- Closes the open outboard end of a welded cantilever beam at the bow of a tracked vehicle, so that stones and mud don't pack into it.
- The beam is box tube, 90 × 90 with 8 walls, 16 outer and 8 inner corner radii, sawn square. Its opening is 74 × 74.
- The beam needn't be watertight: adjusting screws pass through holes in its sides.
- The arms that carry the load join the beam further inboard, so the cap bears only knocks from stones.
- Outboard of the end there is free space.
- Salt water.
- Two a year.

Knocks from stones are the only load, so thickness follows welding and not strength: 4 mm mild steel S235, laser-cut flat.

The real choice is where its edge lies. A cap flush with the tube's outside would leave no corner for the weld. One inside the 74 opening would have to be held in place while it is tacked. I make it 82 square, so it rests on the middle of the 8 wall: 4 of bearing inside its edge, and a 4 wide step outside it. The weld fills that step and ends about flush with the tube, with nothing to grind.

Its corners have 12 radii, midway between the tube's 16 outside and 8 inside, so the step keeps its width all round. There is no vent, since the screw holes let air out during welding.

The model, in FreeCAD:

```python
"""Fork cap."""

import FreeCAD as App
import Part
from FreeCAD import Vector

END_CAP_T = 4
FORK_BEAM = 90
FORK_BEAM_WALL = 8
FORK_BEAM_R = 16


def end_cap(width, height, wall, corner, t=END_CAP_T):
    """Closes a box tube; it stands in from the rim, to leave a groove for the weld."""
    length = width - wall
    depth = height - wall
    cap = Part.makeBox(length, depth, t, Vector(-length / 2, -depth / 2, 0))
    upright = [e for e in cap.Edges if abs(e.CenterOfMass.z - t / 2) < 1e-6]
    return cap.makeFillet(corner - wall / 2, upright)


result = end_cap(FORK_BEAM, FORK_BEAM, FORK_BEAM_WALL, FORK_BEAM_R)
Part.show(result)
```
